- Job: stiffens the lower right side of a driverless forklift's chassis and carries the load wheel's arm into the side wall.
- Datum: x forward from the load axle, y to the left, z up from the floor.
- It joins one flat plane, y = −390: the side wall from x = −1,268 to −245, then the wheel arm's flush face, whose top is at z = 170.
- Its front end meets a mudguard, a cylinder of 118 mm outer radius about x = 0, z = 105.
- A flat plate, cut to suit, closes the tail end.
- Load: 11.8 kN up at the wheel's axle, a moment of 2.9 kN m at x = −245.
- Room: above z = 68, and no further out than y = −478.
- Indoors. 200 a year.

The moment has to cross the joint between arm and wall, so the rail runs over it in one piece. A channel with its open side on the wall becomes a closed box once welded, and it folds from one laser-cut blank without a special die.

It is 96 mm high, from z = 74 to 170, and 62 mm deep in 6 mm S235. Taken alone, and with its rounded bends counted, its section modulus is about 35,000 mm³, so 2.9 kN m gives 83 MPa; the wall and the arm only help. The bends have an inside radius of 8 mm.

The upper flange lies flush with the arm's top at z = 170, which leaves no ledge for a fillet weld just where the moment passes over. The flange's edge against the arm therefore has a 5 mm bevel at 45° on its upper side, from x = −245 to the front end, for a groove weld that fills it up again; 1 mm of the edge stays square as the weld's root. The bevel is ground on the flat blank, before it is folded.

The web's front end is cut to the mudguard's 118 mm arc and meets it without a gap; both flanges are cut square, up to 8 mm short of it. At the tail the flanges taper from the wall outwards over 88 mm, which leaves a straight edge for the closing plate. That edge ends 47 mm out, just short of the bends, and the web's inner face is at 56 mm; a 6 mm plate therefore needs a tongue 8 mm long between the flanges, with both corners cut off by 8 mm at 45° to clear the bends, or a slot of 5 mm stays open beside the web.

CAD program (CadQuery, mm):

```python
"""Right rail. x and z are the brief's; y = 0 is the face that is welded on, at the brief's y = -390."""

import math
import cadquery as cq

RAIL_Z, RAIL_W, RAIL_T = (74, 170), 62, 6
RAIL_TAIL = (-1176, -1088)  # the bevel starts at the wall and ends 1 mm short of the bend; from there the end is square
GUARD_R = 112
GUARD_T = 6
WHEEL_D = 210
AXLE_Z = WHEEL_D / 2
FRONT_X, WELD_BEVEL = -245, 5  # from here forward the upper flange is flush with the arm's top, and a groove weld joins them

bend, guard = RAIL_T + 8, GUARD_R + GUARD_T
low, high = RAIL_Z[0] + bend, RAIL_Z[1] - bend


def reach(z):
    return -math.sqrt(guard**2 - (z - AXLE_Z) ** 2)


length, height = reach(high) - RAIL_TAIL[0], RAIL_Z[1] - RAIL_Z[0]

hollow = (
    cq.Workplane("XY", origin=(RAIL_TAIL[0], RAIL_T - RAIL_W, RAIL_Z[0] + RAIL_T))
    .box(length, RAIL_W - RAIL_T, height - 2 * RAIL_T, centered=False)
    .edges("|X and <Y")
    .fillet(bend - RAIL_T)
)

tail_bevel = (
    cq.Workplane("XY")
    .polyline([
        (RAIL_TAIL[0], 0),
        (RAIL_TAIL[1], -(RAIL_W - bend - 1)),
        (RAIL_TAIL[1], -RAIL_W),
        (RAIL_TAIL[0], -RAIL_W),
    ])
    .close()
    .extrude(RAIL_Z[1])
)

weld_groove = (
    cq.Workplane("YZ", origin=(FRONT_X, 0, 0))
    .polyline([(0, RAIL_Z[1] - WELD_BEVEL), (-WELD_BEVEL, RAIL_Z[1]), (0, RAIL_Z[1])])
    .close()
    .extrude(-FRONT_X)
)

# the web follows the mudguard
guard_clearance = (
    cq.Workplane("XZ")
    .moveTo(0, 0)
    .lineTo(reach(low), 0)
    .lineTo(reach(low), low)
    .threePointArc((-guard, AXLE_Z), (reach(high), high))
    .lineTo(0, high)
    .close()
    .extrude(RAIL_W)
)

rail = (
    cq.Workplane("XY", origin=(RAIL_TAIL[0], -RAIL_W, RAIL_Z[0]))
    .box(length, RAIL_W, height, centered=False)
    .edges("|X and <Y")
    .fillet(bend)
    .cut(hollow)
    .cut(tail_bevel)
    .cut(weld_groove)
    .cut(guard_clearance)
)

result = rail
```
